- Keeps a strapped-on battery from sliding on a drone's top plate, and off the plate's screw heads.
- Datum: the aircraft's centre on the plate's top face; y points aft.
- The plate runs from y = -72.5 to 75. It is at least 38 mm wide as far as y = 55 and narrows to 31 mm at its rear end. Its front edge has a notch that reaches y = -65 on the centreline.
- Screw heads, 5.7 mm across and 1.65 mm high, stand at (±11, -43), (±16, 27.5) and (±11, 70).
- The plate has 22 air holes of 6 mm at x = ±6, every 12 mm from y = -61 to 59. They must stay open.
- Battery: 43 mm wide, flat underneath, moved fore and aft to balance the aircraft. With cargo it presses with up to 74 N.
- Outdoors, 0 to 40 °C, sunlight.
- 300 pads a year.

Grip and standoff are the whole job, so a flat sheet does it. EPDM stands sunlight and grips a battery's wrapping. It is die-cut, outline and slots in one stroke, and stuck down.

Thickness comes from the screws. Their heads are 1.65 mm high, so 2 mm keeps the battery 0.35 mm above them. The pad has some 2,200 mm² of face, so 74 N is only about 0.03 MPa and hardly squeezes it.

The pad is 30 mm wide, inside the battery's 43, and runs from y = -58 to 65 so that the battery rests on rubber wherever it is balanced. Four bays in its edges pass the front and middle screw heads with 0.65 mm to spare; the rear end stops 2 mm short of the last pair. The front edge lies behind the first two air holes, and each of the other 20 is opened to the pad's nearer side by a slot 6 mm wide.

Plain round holes in the rubber would miss two things. A flat battery would cap every air hole that it covers, because the rubber would seal all round the hole; a slot leaves the air a way out, 6 mm wide and 2 mm high, under the battery. And only 0.67 mm of rubber would be left between each front bay, even with rounded corners, and the air holes at y = -49 and -37, where a die needs about 1.5 mm in this sheet. So the bays run into the slots on either side. The rubber between the slots ends square at x = ±7.5 beside the front screws and at ±12.5 beside the middle ones, and the narrowest strip, at the rear end, is 3 mm wide.

The model, in build123d:

```python
"""Battery pad."""

import math
from build123d import *

SIDES = (1, -1)
PAD_T = 2
FRONT_POST, MID_POST = (11, -43), (16, 27.5)
PAD_HALF, PAD_NOSE, PAD_TAIL, PAD_RELIEF_R = 15, -58, 65, 4  # it starts behind the first two air holes
VENT_D, VENT_PITCH, VENT_FIRST, VENT_ROWS = 6, 12, -61, 11
VENTS = [(side * VENT_PITCH / 2, VENT_FIRST + row * VENT_PITCH) for row in range(VENT_ROWS) for side in SIDES]


def rounded(corners):
    """A face through corners (x, y) or (x, y, radius)."""
    points, turns = [Vector(*corner[:2]) for corner in corners], []
    for k, (corner, point) in enumerate(zip(corners, points)):
        back, on = (points[k - 1] - point).normalized(), (points[(k + 1) % len(points)] - point).normalized()
        radius, half = corner[2] if len(corner) > 2 else 0, math.radians(back.get_angle(on)) / 2
        reach, crown = radius / math.tan(half), radius / math.sin(half) - radius
        turns.append((point + back * reach, point + (back + on).normalized() * crown, point + on * reach) if radius else (point,))
    edges = []
    for turn, after in zip(turns, turns[1:] + turns[:1]):
        if len(turn) == 3:
            edges.append(Edge.make_three_point_arc(*turn))
        edges.append(Edge.make_line(turn[-1], after[0]))
    face = Face(Wire(edges))
    return face if face.normal_at().Z > 0 else -face


def flipped(corners, sx=-1, sy=1):
    """The mirror image of a run of corners, in the order that carries the outline on."""
    return [(sx * x, sy * y, *rest) for x, y, *rest in reversed(corners)]


def pad_relief(x, y):
    """A bay in the pad's edge round a post's screw; its corners lie in the air slots on either side."""
    return [(PAD_HALF, y - PAD_RELIEF_R - 2), (x - PAD_RELIEF_R + 0.5, y - PAD_RELIEF_R - 2), (x - PAD_RELIEF_R + 0.5, y + PAD_RELIEF_R + 2), (PAD_HALF, y + PAD_RELIEF_R + 2)]


PAD_FLANK = [(PAD_HALF, PAD_NOSE, 4), *pad_relief(*FRONT_POST), *pad_relief(*MID_POST), (PAD_HALF, PAD_TAIL, 4)]
PAD_OUTLINE = [*PAD_FLANK, *flipped(PAD_FLANK)]

with BuildPart() as pad:
    with BuildSketch():
        add(rounded(PAD_OUTLINE))
        with Locations(*[(x + math.copysign(PAD_HALF / 2, x), y) for x, y in VENTS[2:]]):  # from each hole out past the pad's side, so that a battery can't cap it
            SlotCenterToCenter(PAD_HALF, VENT_D, mode=Mode.SUBTRACT)
    extrude(amount=PAD_T)

result = pad.part
```
